Two small circuit boards are stacked over a drone's deck on four M2 x 12 screws, and we need the piece that goes round each screw between them; 1,200 a year.

Heights are from the top of the solder nut that the screw enters. The lower board carries a motion sensor, so it floats in a rubber grommet at each screw: 3 mm bore, 4.4 mm high when free, and to be squeezed to 4.0 mm, no matter how hard the screw is driven. The board's top then lies at 2.5 mm. Its tallest plug stands 3.2 mm above that. The upper board is 1 mm thick, with 2.2 mm holes, and is held rigidly. A card holder hangs 1.4 mm below it, over parts 2.2 mm tall.

The grommet's squeeze must not depend on the assembler's hand, so the screw's force has to bypass the rubber. The spacer gets a 3 mm neck that passes through the grommet and stands on the nut. The neck is 4 mm long: when it touches metal, the 5 mm head has squeezed the rubber from 4.4 to 4.0 mm and can go no further.

The head is 3 mm high and carries the upper board at 7 mm. That leaves 7 - 5.7 = 1.3 mm over the tallest plug, and 0.9 mm between the card holder and the parts under it.

It is a round part with one step, so I turn it from 6061 bar. The bore is 2.2 mm, clear of the M2 screw, which leaves a 0.4 mm wall in the neck. A 0.15 mm chamfer helps the neck into the rubber.

The model, in CadQuery:

```python
"""Spacer. Its neck sticks in a grommet of the lower board, and its head carries the upper board."""

import cadquery as cq

M2_CLEAR = 2.2
LEAD_IN = 0.15
GYRO_GROMMET_H = 4
SPACER_D, SPACER_H, SPACER_NECK = 5, 3, 3  # its neck stands on the nut, and so sets the grommet's squeeze

spacer = (
    cq.Workplane("XY")
    .circle(SPACER_NECK / 2)
    .extrude(GYRO_GROMMET_H)
    .faces("<Z")
    .edges()
    .chamfer(LEAD_IN)
    .faces(">Z")
    .workplane()
    .circle(SPACER_D / 2)
    .extrude(SPACER_H)
    .faces(">Z")
    .workplane()
    .hole(M2_CLEAR)
)

result = spacer
```
